Behind a tugger's control console stands a tower full of electronics, open at the back and on top. This part closes both, and fitters take it off often. Take the tower frame's rear face, the middle and the floor as datum. Six M5 standoffs end 5 mm behind the frame, at 384 mm either side and at heights of 430, 620 and 810 mm, with sponge strips beside them. The side panels are 800 mm apart outside, with top edges at 841.5 mm; the deck is at 395 mm. On top, a rubber strip's rear face lies 88 mm ahead of the frame, its top at 843 mm. A 22 mm keyswitch has to be reached from behind, 250 mm right of the middle and 680 mm high. The electronics need air. Indoors, 300 a year.

Back and cap in one sheet leave no seam at the upper rear edge, and a single bend is cheap at this number. The sheet is DC01, 1.5 mm, laser-cut, bent and powder coated. It weighs about 5 kg, so one fitter can lift it away.

The back is 800 mm wide and runs from 396 mm, just above the deck, to 843 mm. The cap is 94.5 mm deep: it rests on the side panels' edges, level with the rubber strip, and its front edge meets the strip.

Six 6 mm holes match the standoffs, with 0.5 mm to spare round each screw. The keyswitch gets a 22.3 mm hole. For air there are two fields of nine slots, each 90 × 5 mm, one at 470 mm and one at 750 mm. Warm air leaves by the upper field and draws cool air in through the lower one, without a fan.

CAD program (CadQuery, mm):

```python
"""Tower cover. Cap and back of the tower in one.

x runs to the rear, with the tower frame's rear face at x = 265; y runs to the right from the middle, z up from the floor.
"""

import cadquery as cq

WIDTH = 800
HALF = WIDTH / 2
DECK_Z = 395
TOP_Z = 843
TOWER_X = 265
OPERATOR_HOLE = 22.3  # IEC 60947-5-1, D22
SEAM_X, SEAM_W = 172, 5
COVER_T, COVER_GAP = 1.5, 5
COVER_SCREWS = [(y, z) for y in (-384, 384) for z in (430, 620, 810)]
RELEASE_AT = (250, 680)  # the brake release key on the back of the tower

back = TOWER_X + COVER_GAP + COVER_T
bend = 2 * COVER_T  # outside radius of the bend

cover = (
    cq.Workplane("XZ")
    .moveTo(back, DECK_Z + 1)
    .lineTo(back, TOP_Z - bend)
    .tangentArcPoint((back - bend, TOP_Z), relative=False)
    .lineTo(SEAM_X + SEAM_W, TOP_Z)
    .lineTo(SEAM_X + SEAM_W, TOP_Z - COVER_T)
    .lineTo(back - bend, TOP_Z - COVER_T)
    .tangentArcPoint((back - COVER_T, TOP_Z - bend), relative=False)
    .lineTo(back - COVER_T, DECK_Z + 1)
    .close()
    .extrude(HALF, both=True)
)

cover = (
    cover.copyWorkplane(cq.Workplane("YZ", origin=(back, 0, 0)))
    .pushPoints(COVER_SCREWS)
    .circle(3)
    .cutBlind(-COVER_T)
    .pushPoints([RELEASE_AT])
    .circle(OPERATOR_HOLE / 2)
    .cutBlind(-COVER_T)
)

for z in (470, 750):
    vents = (
        cq.Workplane("YZ", origin=(back, 0, z))
        .rarray(120, 14, 3, 3)
        .slot2D(90, 5)
        .extrude(-COVER_T)
    )
    cover = cover.cut(vents)

result = cover
```
